A spindle on a sliding carriage is turned by a splined shaft that comes from a fixed gearbox. The two shafts never line up exactly. This part joins them.

Datum: the spindle's end face; positive runs toward the splined shaft.

- Spindle end: 20 mm in diameter from -16 mm, with a larger step before that.
- Splined shaft: begins at +1 mm, 20 mm across at most.
- A hardened pin 8 x 40 is pressed across each shaft, at -8.5 and +9.5 mm, at right angles to each other.
- Offset between the shafts: up to 1.5 mm in any direction.
- Torque 35 N m both ways; the spindle also pulls and pushes the splined shaft lengthwise over 250 mm.
- On assembly it passes through a 43 mm bore with the spindle's pin in place.
- Greased. 12 a year.

A sleeve that slides on both pins does the work of a cross-slide coupling. Each pin lets it move one way, so together they take up offset in any direction, and the pins also draw the splined shaft along.

The bore is 23 mm, which leaves 1.5 mm all round the 20 mm shafts. The outside is 38 mm: the 40 mm pins reach through both walls while the shafts are in line, and sleeve and pin pass the 43 mm bore. Each wall is 7.5 mm thick. Across the mean diameter the force is then 35,000/30.5 = 1,150 N, or 1,150/(8 × 7.5) = 19 MPa on the pin. At the full offset of 1.5 mm one end of a pin lies 0.5 mm inside its wall. Less the 1.6 mm taper of that end, 5.4 mm of the pin bears there, and the lever is 29.5 mm: 35,000/29.5 = 1,190 N, or 1,190/(8 × 5.4) = 28 MPa. Phosphor bronze still slides well on hardened steel at that pressure when greased, as the slide is short and slow.

The pin holes are 8.05 mm, free to slide. The length of 32 mm puts each hole 7 mm from an end and leaves about 3 mm of metal there. The sleeve is turned and bored from bar, then cross-drilled and reamed through both walls.

CAD program (build123d, mm):

```python
"""Coupling.

The origin is the middle of the sleeve's end on the spindle, 15.5 mm before the spindle's end face; z runs toward the splined shaft.
COUPLING_Y and COUPLING_PINS give places and ways in the whole machine, where that face is at -74; the machine's UP is x here, and its RIGHT is y."""

import math
from build123d import *

UP = (0, 0, 1)
RIGHT = (1, 0, 0)
BACK = (0, 1, 0)
LEAD = 0.5  # lead-in of seats and shaft ends
PIN_PLAY = 0.05
POINT = 140  # angle of a drill's point
COUPLING, COUPLING_OFFSET, COUPLING_Y = (20, 38, 32), 1.5, -89.5  # shaft ends, outside, length; how far it floats each way
COUPLING_PIN, COUPLING_PINS = (8, 40), [(-82.5, UP), (-64.5, RIGHT)]  # ISO 8734


def at(point, way=UP, across=None):
    """A place whose z points that way."""
    return Plane(point, x_dir=across, z_dir=way).location


def outline(corners, plane=Plane.XY):
    """A closed sketch through (u, v) corners; a third number rounds that corner."""
    with BuildSketch(plane) as sketch:
        Polygon(*[corner[:2] for corner in corners], align=None)
        for u, v, radius in (corner for corner in corners if len(corner) == 3):
            fillet(sketch.vertices().sort_by_distance((u, v, 0))[0], radius)
    return sketch.sketch


def drill(d, depth, *places, lead=0, point=False):
    """Holes that go in against each place's z, with a lead-in, and flat or pointed at the bottom."""
    r = d / 2
    mouth = [(r + lead, 0), (r, -lead)] if lead else [(r, 0)]
    tip = r / math.tan(math.radians(POINT / 2)) if point else 0
    with BuildPart() as hole:
        revolve(outline([(0, 0), *mouth, (r, -depth), (0, -depth - tip)], Plane.XZ), Axis.Z)
    with Locations(*places):
        add(hole.part, mode=Mode.SUBTRACT)


def rod_section(d, length):
    return [(0, 0), (d / 2 - LEAD, 0), (d / 2, LEAD), (d / 2, length - LEAD), (d / 2 - LEAD, length), (0, length)]


def tube_section(bore, d, length):
    return [(bore / 2, 0), *rod_section(d, length)[1:-1], (bore / 2, length)]


shaft, outside, length = COUPLING
with BuildPart() as coupling:
    revolve(outline(tube_section(shaft + 2 * COUPLING_OFFSET, outside, length), Plane.XZ), Axis.Z)
    for (y, _), way in zip(COUPLING_PINS, (RIGHT, BACK)):
        drill(COUPLING_PIN[0] + PIN_PLAY, outside, at(Vector(way) * outside / 2 + Vector(0, 0, y - COUPLING_Y), way))

result = coupling.part
```
